The lower end of a servo's output gear needs a plain bearing that it can turn around. Height zero is the shoulder that the bearing stands on.

- Inside: a hollow post of glass-filled nylon, 5.08 mm across, up to 2.85; the bearing must stay fixed on it.
- Outside: the hardened gear's ground recess, 8.02 mm across, open below at 1.6 (with a 0.15 mm chamfer) and closed at 3.4.
- The gear must keep 0.25 mm of end float above the bearing.
- Side load up to 137 N for seconds; 52 rpm at most, swinging back and forth.
- No relubrication in service.
- Annual quantity 200,000.

Slow swinging under load with no later greasing suits porous bronze that holds its own oil. Pressing from powder gives the plain ring its shape without cutting.

It is 3.15 mm high, which leaves the 0.25 mm of float under the recess's roof. About 1.25 mm of its height actually runs in the recess after the chamfers, so the pressure is 137 / (8 × 1.25) = 14 MPa, fair for bronze at this speed.

The outside is sized to 7.99 mm after sintering, for 0.03 mm of running play as drawn. The 5.0 mm bore is 0.08 mm smaller than the post, and the nylon gives enough to let it press on.

All four edges have 0.15 mm chamfers. Each ends in a narrow flat, because a chamfer running out to nothing would need a punch with a feather edge.

The part in CadQuery (millimetres):

```python
"""Bush. Each chamfer ends in a flat, so that the punches have no feather edge."""

import cadquery as cq

END_PLAY = 0.25
FINE_CHAMFER = 0.15
OUT_Z = 29.6
OUT_RECESS_H = 1.8
BUSH_D, BUSH_BORE, BUSH_Z = 7.99, 5.0, 28.0  # its outside is sized, and runs in the output's recess
BUSH_H, PUNCH_LAND = OUT_Z + OUT_RECESS_H - END_PLAY - BUSH_Z, 0.15


def level(z):
    return cq.Workplane("XY").workplane(offset=z)


bush = (
    level(0)
    .circle(BUSH_D / 2 - PUNCH_LAND)
    .circle(BUSH_BORE / 2 + PUNCH_LAND)
    .extrude(BUSH_H)
    .edges("%CIRCLE")
    .chamfer(FINE_CHAMFER)
    .union(
        level(FINE_CHAMFER)
        .circle(BUSH_D / 2)
        .circle(BUSH_BORE / 2)
        .extrude(BUSH_H - 2 * FINE_CHAMFER)
    )
)

result = bush
```
